At the rear of a teaching robot, a raised panel presents the power switch and charging socket to the user's hand. It rests on four 6 mm pillars tapped M3; taking the midpoint of the front pair as datum, they stand at x ±26.5, y 0 and x ±18, y 23.5 mm, and the robot body's end is at y 40.5. The toggle has an M6 bush reaching 5.2 mm above its shoulder with a nut 1.8 mm thick, and a body 12.5 × 8.1 mm; the socket has an M8 thread and a 10 mm flange. Both come up from below with nuts on top. Someone may lean on the panel with 100 N. Build rate is 2,000 a year, for dry rooms.

A hand in the middle bends the plate between the front pillars: 100 × 53 / 4 = 1,325 N mm. The narrowest section there has 22 mm of metal, after a rear notch and a 22 × 3 mm slot. At 2 mm thick that gives 14.7 mm³ and 90 MPa, about half the yield of 5052-H32. The toggle's short bush still leaves 3.2 mm above the plate for its 1.8 mm nut.

The outline is 62 × 31.5 mm, reaching 4 mm beyond the pillars' centres at front and rear. Switch and socket sit 35.5 mm apart, between the pillar rows, so their nuts clear the pillar screws.

Holes are 6.4 and 8.4 mm for the threads and 3.6 mm for the screws, which leaves play after coating. The part is laser-cut flat, tumbled and powder coated black; corners are rounded to 1 mm because hands reach here.

The model, in FreeCAD:

```python
"""Switch plate. The origin is the middle of the outline, on the underside, 11.75 behind the midpoint of the front pillars; +y is rearward.
The places in the constants count y from the robot's middle, where the front pillars stand at 57."""

import FreeCAD as App
import Part
from FreeCAD import Vector

SIDES = (-1, 1)
SCREW_HOLE = 3.6
BUMPER_SCREW_Y = 80.5
LIP_PITCH = 18
FRONT_PILLAR = (26.5, 57)
PLATE_W, PLATE_FRONT, PLATE_REAR, PLATE_T, PLATE_CORNER_R = 62, 53, 84.5, 2, 1
NOTCH_MOUTH, NOTCH_FLOOR, NOTCH_DEPTH = 29, 15, 6.5
PLATE_SLOT_Y, PLATE_SLOT = 61.5, (22, 3)
PILLARS = [(s * x, y) for x, y in (FRONT_PILLAR, (LIP_PITCH, BUMPER_SCREW_Y)) for s in SIDES]
SWITCH_AT = (-20, 69.5)
SWITCH_BUSH = 6
JACK_AT = (15.5, 70)
JACK_THREAD = 8
PANEL_HOLE_PLAY = 0.4
PLATE_Y = (PLATE_FRONT + PLATE_REAR) / 2


def slot(length, width, y):
    """A slot cutter along x, as thick as the plate, centred on x = 0."""
    r = width / 2
    x = length / 2 - r
    wire = Part.Wire([
        Part.LineSegment(Vector(-x, y - r, 0), Vector(x, y - r, 0)).toShape(),
        Part.Arc(Vector(x, y - r, 0), Vector(x + r, y, 0), Vector(x, y + r, 0)).toShape(),
        Part.LineSegment(Vector(x, y + r, 0), Vector(-x, y + r, 0)).toShape(),
        Part.Arc(Vector(-x, y + r, 0), Vector(-x - r, y, 0), Vector(-x, y - r, 0)).toShape(),
    ])
    return Part.Face(wire).extrude(Vector(0, 0, PLATE_T))


def hole(at, diameter):
    """A hole cutter at a place counted from the robot's middle."""
    x, y = at
    return Part.makeCylinder(diameter / 2, PLATE_T, Vector(x, y - PLATE_Y, 0))


rear = PLATE_REAR - PLATE_Y
outline = Part.makePolygon([Vector(x, y, 0) for x, y in (
    (-PLATE_W / 2, -rear), (PLATE_W / 2, -rear), (PLATE_W / 2, rear),
    (NOTCH_MOUTH / 2, rear), (NOTCH_FLOOR / 2, rear - NOTCH_DEPTH),
    (-NOTCH_FLOOR / 2, rear - NOTCH_DEPTH), (-NOTCH_MOUTH / 2, rear),
    (-PLATE_W / 2, rear), (-PLATE_W / 2, -rear))])
plate = Part.Face(outline).extrude(Vector(0, 0, PLATE_T))
plate = plate.makeFillet(PLATE_CORNER_R, [e for e in plate.Edges if e.BoundBox.ZLength > PLATE_T / 2])

cutters = [slot(*PLATE_SLOT, PLATE_SLOT_Y - PLATE_Y)]
cutters += [hole(at, SCREW_HOLE) for at in PILLARS]
cutters.append(hole(SWITCH_AT, SWITCH_BUSH + PANEL_HOLE_PLAY))
cutters.append(hole(JACK_AT, JACK_THREAD + PANEL_HOLE_PLAY))

result = plate.cut(cutters)
Part.show(result)
```
